Under a drone motor, the lower bearing has to be closed against hose water and kept from creeping down out of its press fit when the aircraft lands hard. Measured from the flat underside of the motor's base, the bearing's outer ring (21 to 32 mm across) starts 7 mm up a 31.98 mm bore, and inside it turn a washer of 20 mm and a screw head that reaches down to 1.2 mm above the underside. The base offers four M3 threads on a 39 mm circle, the deck below has a 46 mm hole round the same axis, and 1,500 are needed each year.

A closed disc with a tubular nose does both jobs. It is turned from 6061-T6 bar, drilled in a jig and anodised. The disc is 45.9 mm across, to enter the deck's hole, and 2 mm thick, with four 3.4 mm holes for the screws.

The nose is 31.9 mm outside, a free fit in the bore, and rises 6.9 mm. That leaves 0.1 mm to the outer ring, so the cap never loads the bearing in normal running but catches it if the press fit slips. Its 27 mm bore stands 3.5 mm clear of the turning washer, and the disc's inner face lies level with the base's underside, 1.2 mm below the screw head.

The part in CadQuery (millimetres):

```python
"""Bearing cap, nose up. z = 0 is the disc's outer face, 2 mm below the underside of the motor's base.

DECK_Z (the base's underside) and LOWER_BEARING_Z (the bearing's lower face) are heights in the whole drone arm; only their difference counts here.
"""

import cadquery as cq

DECK_Z = 66
CLEAR = {2: 2.4, 3: 3.4, 4: 4.5, 5: 5.5, 6: 6.6}
LEAD_IN = 0.4
BEARING_D = 32
LOWER_BEARING_Z = 73
CAP_D, CAP_T, CAP_PCD, CAP_BORE, CAP_PLAY = 46, 2, 39, 27, 0.1
CAP_RIM_D, CAP_NOSE_D = CAP_D - 0.1, BEARING_D - 0.1


def turned(*points):
    """A solid of revolution about z through (radius, height) points."""
    return cq.Workplane("XZ").polyline(points).close().revolve(360, (0, 0), (0, 1))


CAP_NOSE = LOWER_BEARING_Z - CAP_PLAY - DECK_Z + CAP_T

rim, nose, c = CAP_RIM_D / 2, CAP_NOSE_D / 2, LEAD_IN
cap = turned((0, 0), (rim - c, 0), (rim, c), (rim, CAP_T), (nose, CAP_T), (nose, CAP_NOSE - c), (nose - c, CAP_NOSE), (CAP_BORE / 2, CAP_NOSE), (CAP_BORE / 2, CAP_T), (0, CAP_T))
screw_holes = cq.Workplane("XY").polarArray(CAP_PCD / 2, 0, 360, 4).circle(CLEAR[3] / 2).extrude(CAP_T)

result = cap.cut(screw_holes)
```
